This piece joins a robot's forearm to the fork that tilts its tool. Origin: where roll and tilt axes cross; x runs back along the forearm, z along the tilt axis.

- Forearm at x = 187: spigot 70 x 5 mm, twelve M6 on 94 mm from 15°, 6 mm pin toward +y.
- Tilt reducer's face at z = -46: 100 mm across, six M8 on 80 mm from 30°, 6 mm pin toward +x.
- Bearing 40 x 52 x 7 and seal 52 x 5, ending at z = 42.
- Pressed-in shaft sleeve: 56.01 mm from x = 45, 57.03 from 160, 69 from 176.
- A 54.8 mm bevel gear enters through the neck and runs within 29 mm of the tilt axis.
- Rubber stops, 52 x 30 mm, at x = 132, y = ±39.
- Within 130 mm of the tilt axis, stay between z = -52 and 44.
- The fork tilts 125° each way. At the stops its gear room, 50 mm round and 75 mm off the tilt axis, leaves the neck y = ±35.
- Zero mark for the tilt: on top of the neck, 8 mm behind the fork's gear box, which ends at x = 46.
- Peaks: 610 N m about z, 660 about x.
- Grease inside, coolant mist outside; 800 yearly.

The neck has to be slim for the fork to tilt past it, yet it holds a 57 mm bore. I make it 68 mm wide, which leaves 5.5 mm of wall at the sides. The 610 N m peak gives under 20 MPa there, easy for ductile iron. A cored sand casting forms the crossing rooms in one piece.

The barrel runs from z = -50 to 42, so it clears the fork by 2 mm on each side. It widens to 124 mm at the reducer's end and is about 80 mm elsewhere.

The neck is bored 56 mm at the front and 57 mm from x = 75 back. The gear passes, and the sleeve slides freely until its last 30 mm. Round the running gear the core is 59 mm, 2 mm clear, and the wall 4.5 mm. That core undercuts the bearing's shoulder, so a notch is milled there and no thin skin remains.

Cast bosses, 5 mm high, carry the stops. Two M8x1 ports let grease in and out.

The model, in build123d:

```python
"""Wrist housing."""

import functools
import math
from typing import NamedTuple
from build123d import *

class Reducer(NamedTuple):
    """A bought cycloidal reducer. Heights count from the face that its case is bolted to."""
    label: str
    name: str
    ratio: float
    pilot: tuple        # diameter, depth
    flange: tuple       # diameter, height
    body: tuple         # diameter, height
    carrier: tuple      # diameter, from, to
    rim: tuple          # diameter, from, to
    case_bolts: tuple   # circle, thread, count, length
    out_bolts: tuple    # circle, thread, count, length
    shaft: tuple        # diameter, bore, shoulder, end of the input
    key: tuple          # width, length
    grams: tuple        # case, output, input
    dowels: tuple       # diameter, angle on the case's bolt circle, and circle, count and angle on the output
    mark: float = None  # the angle of the case's zero groove
    outlet: tuple = ()  # the angle and height of its grease outlet


class Holes(NamedTuple):
    """Like holes in one face. The plane's normal points out of the metal."""
    plane: Plane
    spots: list
    d: float
    depth: float
    kind: str = "drill"     # drill, point (it ends in the drill's cone), flat (flat bottom), ream, tap (blind) or nut (tapped through)
    through: float = 0      # how far a port's tap drill goes on
    fine: float = 0         # the pitch of a fine thread

    @property
    def pitch(self):
        return self.fine or PITCH[self.d]

    @property
    def core(self):
        return self.d - self.fine if self.fine else TAP_DRILL[self.d]


class Bore(NamedTuple):
    """A stepped bore: (diameter, from, to) below the plane, each step with a lead-in."""
    plane: Plane
    steps: list


def polar(radius, angle):
    return radius * math.cos(math.radians(angle)), radius * math.sin(math.radians(angle))


def ring(circle, count, start=0.0):
    return [polar(circle / 2, start + 360 * k / count) for k in range(count)]


def corners(x, y, about=(0, 0)):
    return [(about[0] + i * x, about[1] + j * y) for i, j in ((1, 1), (-1, 1), (-1, -1), (1, -1))]


def facing(way, origin):
    """A plane whose normal is the named axis."""
    normal = [{"+": 1, "-": -1}[way[0]] * (axis == way[1]) for axis in "XYZ"]
    return Plane(origin, x_dir=(0, 1, 0) if way[1] == "X" else (1, 0, 0), z_dir=normal)


DRAFT = 1.5
LEAD_IN = 0.5
TIGHT = 0.03                    # a pressed shaft is this much larger than its bore
SNUG = 0.01                     # the bearing's outer ring is this much larger than its seat (K7), and so is the sleeve's nose
PITCH = {3: 0.5, 4: 0.7, 5: 0.8, 6: 1.0, 8: 1.25, 10: 1.5, 12: 1.75, 16: 2.0, 20: 2.5}
TAP_DRILL = {3: 2.5, 4: 3.3, 5: 4.2, 6: 5.0, 8: 6.8, 10: 8.5, 12: 10.2, 16: 14.0}
DOWELS = {8: ("Diamond pin", 20), 6: ("Small diamond pin", 12)}     # what clocks a piece on its spigot, by diameter: piece, length
DIMPLE = (4, 2, "point")
GREASE_PLUG = (8, 1, 8, 2.5)
BEARINGS = {"6818": (90, 115, 13), "6814": (70, 90, 10), "6808": (40, 52, 7), "6906": (30, 47, 9), "6201": (12, 32, 10), "6801": (12, 21, 5)}
TILT_REDUCER = Reducer("Tilt reducer", "cycloidal reducer 40:1, 245 N m, 610 N m at start and stop, tilting moment 780 N m", 40, (122, 20), (150, 10), (), (100, -26, 9), (),
                       (137, 6, 12, 20), (80, 8, 6, 40), (30, 0, -22, -42), (4, 12), (1300, 1900, 200), (6, 0, (80, 1, 0)))
TRUNNION_SEAL = (40, 52, 5)
WRIST_RING = (110, 161, 187)                            # diameter, from and to, measured from the wrist centre
WRIST_CIRCLE = 94
WRIST_PILOT = 70
WRIST_BOLTS, WRIST_DOWEL = ring(WRIST_CIRCLE, 12, 15), ring(WRIST_CIRCLE, 1)
WRIST_BARREL = [(0, -50), (62, -50), (62, -42), (52, -30), (41, -20), (40, 40), (38, 42), (0, 42)]
NECK, NECK_FLARE = (34, 39), (124, 51)
NECK_CORE, NECK_BORES = 53, [(56, 43), (57, 75)]        # bored for the mitre gear's way in and both ends of the sleeve: diameter, from
NECK_RELIEF = (59, 44)                                  # cored wider where that gear runs: diameter, up to
TRUNNION_NOTCH = (30, 10.8, 4)                          # the trunnion bearing's shoulder is milled away where that core undercuts it: diameter, from the tilt axis, depth
STOP_PAD_AT = 132
STOP_BOSS = (62, 32, 5, 4)                              # under each pad, so that the fork's barrel is stopped before its gear room meets the neck: length, width, height, shift toward the ring
NECK_SLEEVE = [(NECK_BORES[0][0] + SNUG, 45), (NECK_BORES[1][0] + TIGHT, 160), (69, 176)]      # nose, rear land and flange: diameter, from
GEAR_BOX = (-121, 46, 46, 14)
TRUNNION_SEAT = TRUNNION_SEAL[2] + BEARINGS["6808"][2]
WRIST_FACE, WRIST_TOP, WRIST_BOTTOM = facing("+X", (WRIST_RING[2], 0, 0)), Plane((0, 0, WRIST_BARREL[-1][1])), facing("-Z", (0, 0, WRIST_BARREL[0][1]))
STOP_PAD_SEATS = [facing(way, (STOP_PAD_AT, side * (NECK[0] + STOP_BOSS[2]), 0)) for way, side in (("-Y", -1), ("+Y", 1))]


def bolt_circle(bolts, half_step=True):
    return ring(bolts[0], bolts[2], 180 / bolts[2] * half_step)


def output_dowels(face, reducer, mirror=False):
    """The holes that clock a link on a reducer's output. In a face that looks at the output's they are mirrored."""
    d, _, places = reducer.dowels
    return Holes(face, [(x, -y if mirror else y) for x, y in ring(*places)], d, DOWELS[d][1] / 2 + 1, "ream")


def port(plane, through, air=0.0, spot=(0, 0)):
    """A way into a gear room, whose wall begins air under the plane. The thread ends 1.5 pitches past its taper plug, and only the tap drill goes through."""
    thread, pitch, length, proud = GREASE_PLUG
    return Holes(plane, [spot], thread, air + length - proud + 1.5 * pitch, "tap", through, pitch)


def radial(radius, angle, z):
    return Plane((*polar(radius, angle), z), x_dir=(0, 0, 1), z_dir=(*polar(1, angle), 0))


WRIST_CUTS = dict(
    neck=Bore(WRIST_FACE, [(WRIST_PILOT, 0, WRIST_RING[2] - NECK_SLEEVE[2][1]), (NECK_BORES[1][0], WRIST_RING[2] - NECK_SLEEVE[2][1], WRIST_RING[2] - NECK_BORES[1][1])]),
    throat=Holes(WRIST_FACE, [(0, 0)], NECK_BORES[0][0], WRIST_RING[2] - NECK_BORES[0][1], "flat"),
    ring=Holes(WRIST_FACE, WRIST_BOLTS, 6, 12, "tap"),
    ring_dowel=Holes(WRIST_FACE, WRIST_DOWEL, 6, DOWELS[6][1] / 2 + 1, "ream"),
    trunnion=Bore(WRIST_TOP, [(BEARINGS["6808"][1] - SNUG, 0, TRUNNION_SEAT)]),
    notch=Holes(WRIST_TOP.offset(-TRUNNION_SEAT), [(TRUNNION_NOTCH[1], 0)], TRUNNION_NOTCH[0], TRUNNION_NOTCH[2], "flat"),
    seat=Bore(WRIST_BOTTOM, [(TILT_REDUCER.carrier[0], 0, 4)]),
    bolts=Holes(WRIST_BOTTOM.offset(-4), bolt_circle(TILT_REDUCER.out_bolts), 8, 15, "tap"),
    dowel=output_dowels(WRIST_BOTTOM.offset(-4), TILT_REDUCER),
    mark=Holes(Plane((0, 0, NECK[1])), [(GEAR_BOX[1] + 8, 0)], *DIMPLE),
    inlet=port(radial(WRIST_BARREL[4][0], 90, -10), 12),
    outlet=port(radial(WRIST_BARREL[4][0], 170, 14), 12, 0.5))


def outline(points, radius=0.0):
    """A polygon with round corners; a third number in a point is that corner's own radius."""
    flat = [tuple(p[:2]) for p in points]
    if sum(a[0] * b[1] - a[1] * b[0] for a, b in zip(flat, flat[1:] + flat[:1])) < 0:
        flat.reverse()
    with BuildSketch() as sketch:
        Polygon(*flat, align=None)
        for p in points:
            if corner := p[2] if len(p) > 2 else radius:
                fillet(sketch.vertices().sort_by_distance((p[0], p[1], 0))[0], corner)
    return sketch.sketch


def plate(width, height, radius=0.0, about=(0, 0)):
    return outline(corners(width / 2, height / 2, about), radius)


def mirrored(half):
    """A whole outline from its half on the +y side."""
    return half + [(p[0], -p[1], *p[2:]) for p in reversed(half)]


def turn(profile, plane=Plane.XY, mode=Mode.ADD):
    """Revolves points (radius, height) about the plane's normal."""
    revolve(plane.location * Plane.XZ.location * outline(profile), Axis(plane.origin, plane.z_dir), mode=mode)


def lump(sketch, z0, z1, plane=Plane.XY, edge=0.0, draft=DRAFT):
    """A cast shape that narrows from z0 to z1, with a round edge at z1."""
    with BuildPart() as part:
        extrude(sketch, abs(z1 - z0), taper=draft)
        if edge:
            fillet(part.edges().group_by(Axis.Z)[-1], edge)
    shape = part.part if z1 > z0 else part.part.mirror(Plane.XY)
    return plane.offset(z0).location * shape


def machine(*cuts):
    """Takes bores and holes out of the piece in hand."""
    tools = []
    for cut in cuts:
        if isinstance(cut, Bore):
            profile = [(0, -cut.steps[0][1])]
            for d, top, bottom in cut.steps:
                profile += [(d / 2 + LEAD_IN, profile[-1][1])] * (profile[-1][1] != -top) + [(d / 2 + LEAD_IN, -top), (d / 2, -top - LEAD_IN), (d / 2, -bottom)]
            profile += [(0, -cut.steps[-1][2])]
        else:
            pilot, end = (cut.core, cut.through or cut.depth + 2 * cut.pitch) if cut.kind == "tap" else (0, cut.depth)
            profile = [(0, 0), (cut.d / 2, 0), (cut.d / 2, -cut.depth), *[(pilot / 2, -cut.depth), (pilot / 2, -end)] * bool(pilot), (0, -end - 0.3 * cut.d * (cut.kind == "point"))]
        with BuildPart() as tool:
            turn(profile)
        tools += [cut.plane.location * Pos(*spot) * tool.solid() for spot in getattr(cut, "spots", [(0, 0)])]
    add(tools, mode=Mode.SUBTRACT)


def neck_section(x, height):
    return facing("+X", (x, 0, 0)) * outline(mirrored([(-NECK[0], height - 4, 18), (0, height, 0), (NECK[0], height - 4, 18)]))


@functools.cache
def wrist_outside():
    d, start, end = WRIST_RING
    with BuildPart() as wrist:
        turn(WRIST_BARREL)
        loft([neck_section(0, NECK[1]), neck_section(NECK_FLARE[0], NECK[1] - 1), neck_section(start + 2, NECK_FLARE[1] - 3)], ruled=True)
        turn([(0, 0), (d / 2, 0), (d / 2, start - end + 2, 3), (0, start - end - 3)], WRIST_FACE)
        length, width, height, shift = STOP_BOSS
        for seat in STOP_PAD_SEATS:
            add(lump(plate(length, width, 4, (shift, 0)), -height - 1, 0, seat))
    return wrist.part


@functools.cache
def wrist_room():
    with BuildPart() as room:
        turn([(0, WRIST_BOTTOM.origin.Z), (30, WRIST_BOTTOM.origin.Z), (30, 22), (23, 26), (23, WRIST_TOP.origin.Z), (0, WRIST_TOP.origin.Z)])
        d, end = NECK_RELIEF
        turn([(0, 0), (d / 2, 0), (d / 2, end), (NECK_CORE / 2, end + 2), (NECK_CORE / 2, WRIST_RING[2]), (0, WRIST_RING[2])], facing("+X", (0, 0, 0)))
    return room.part


with BuildPart() as wrist:
    add(wrist_outside())
    add(wrist_room(), mode=Mode.SUBTRACT)
    machine(*WRIST_CUTS.values())

result = wrist.part
```
